A block is needed that splits one spray feed evenly into eight hoses, one for each arm of a drone.

It is fixed under a level plate, 3 mm thick; its top centre is the datum. Two M4 x 12 screws come down through the plate, 24 mm either side of the centre on the fore-and-aft line. The arms, and so the hoses, leave at 22.5 degrees from the sideways line and every 45 degrees after that.

Hose fittings have M10 x 1 threads, 8 mm long, and seal on their face; their hexagon is 14 mm across flats and must turn clear of the plate. The feed elbow comes from below, with an M16 x 1.5 thread 8 mm long and a 26 mm sealing face.

Pressure is 6 bar, flow 8 L/min in total. The liquid is crop spray, and weight counts. We build 300 a year.

Acetal resists the spray, is light and cuts cleanly, and 300 a year don't pay for a mould. The block is milled and drilled from solid.

Its shape follows the hoses: an octagon, 62 mm across flats and 24 mm high, with one flat square to each arm. Every flat is 25.7 mm wide, so each fitting has a full sealing face. The ports are centred 10 mm below the top, which lets the 14 mm hexagons turn under the plate.

The feed enters a central chamber, 14.5 mm in diameter and 17 mm deep, whose mouth is threaded M16 x 1.5. Eight 5 mm bores of equal length lead from it to the M10 x 1 ports, so no arm is favoured. The M4 threads are 11 mm deep and pass between two ports with about 2 mm of wall.

The part in OpenSCAD (millimetres):

```openscad
// Manifold. Origin in the middle of its top.

$fn = 96;
eps = 0.01;

ARM_ANGLES = [for (k = [0:7]) 22.5 + 45 * k];
MANIFOLD_AF = 62;
MANIFOLD_H = 24;
PORT_DROP = 10;
PORT_D = 10;
PORT_THREAD = 9;
PORT_BORE = 5;
INLET_D = 16;
INLET_THREAD = 9;
CHAMBER_DEPTH = 17;
MANIFOLD_SCREWS = [[0, -24], [0, 24]];
MANIFOLD_THREAD = 11;

// A hole down from the origin, open at the top.
module hole(d, depth) {
    translate([0, 0, -depth])
        cylinder(d = d, h = depth + eps);
}

// A blind thread down from the origin, drilled three pitches deeper.
module tapped_hole(d, depth, pitch) {
    hole(d, depth);
    hole(d - pitch, depth + 3 * pitch);
}

module manifold_port(angle) {
    rotate([0, 0, angle])
        translate([MANIFOLD_AF / 2, 0, -PORT_DROP])
            rotate([0, 90, 0])
                children();
}

module manifold() {
    difference() {
        translate([0, 0, -MANIFOLD_H])
            cylinder(r = MANIFOLD_AF / 2 / cos(180 / 8), h = MANIFOLD_H, $fn = 8);

        translate([0, 0, -MANIFOLD_H])
            rotate([180, 0, 0]) {
                hole(INLET_D, INLET_THREAD);
                hole(INLET_D - 1.5, CHAMBER_DEPTH);
            }

        for (angle = ARM_ANGLES)
            manifold_port(angle) {
                tapped_hole(PORT_D, PORT_THREAD, 1);
                hole(PORT_BORE, MANIFOLD_AF / 2 - 5);
            }

        for (p = MANIFOLD_SCREWS)
            translate(p)
                tapped_hole(4, MANIFOLD_THREAD, 0.7);
    }
}

manifold();
```
